An empty battery cabinet of at most 400 kg is lifted by four M10 eye bolts, two at the front and two at the rear, and each pair needs a bar under the 3 mm top frame to screw into. From the midpoint between the two eyes, on the frame's underside, they are at 276 mm to either side; the frame's side flanges are at 297, its end flange 21 away across the bar, both with 3 mm inside radii, and the corner posts' tops 17 below. A stiff cabinet may hang on two eyes only, 2.0 kN each, and slings at 45° then pull inward as hard. The rear bar also takes an M6 earth stud with a 14 mm flange at its middle. Indoor use, 2,000 bars a year.

The frame's 3 mm sheet would give the M12 thread that this lift needs fewer than two turns. A bar 8 thick gives it four and a half and spreads the pull over the sheet above.

One bar joins both eyes, because slings also pull them toward each other. It acts as a strut: 2.0 kN on 30 × 8 mm is about 8 MPa, and over the 552 mm between the eyes it would buckle only near 8.7 kN, even without the frame it is welded to.

S235 flat bar comes in this section, so the part is only sawn to 584, then drilled and tapped in a jig. That length leaves 5 mm to each side flange and clears the inside radius; the 30 mm width stays 6 from the end flange and has room for the earth stud. Eight millimetres of height leave 9 above the posts. The bar is powder coated with the frame, its threads masked.

The threads are M12, not M10 as the brief has the eye bolts. With slings at 45°, DIN 580 allows an M10 eye bolt 170 kg, so two eyes would carry 340 kg, 60 short of the cabinet's 400. M12 eyes take 240 kg each, 480 for two. The cabinet must therefore be lifted by M12 eyes, and the frame's designer is asked for 13 mm holes above the threads, in place of 11. The 20.5 mm shank of an M12 eye ends 9.5 under the bar, half a millimetre down inside the hollow post, and touches nothing there.

The part in CadQuery (millimetres):

```python
"""Lifting bar. Doubles the top frame under two eye bolts, and takes the slings' inward pull."""

import cadquery as cq

LIFT_X = 276
LIFT_BAR = (584, 30, 8)

result = (
    cq.Workplane("XY")
    .box(*LIFT_BAR, centered=(True, True, False))
    .translate((0, 0, -LIFT_BAR[2]))
    .cut(
        cq.Workplane("XY")
        .pushPoints([(s * LIFT_X, 0) for s in (-1, 1)])
        .circle(12 / 2)  # tapped M12
        .extrude(-LIFT_BAR[2])
    )
)
```
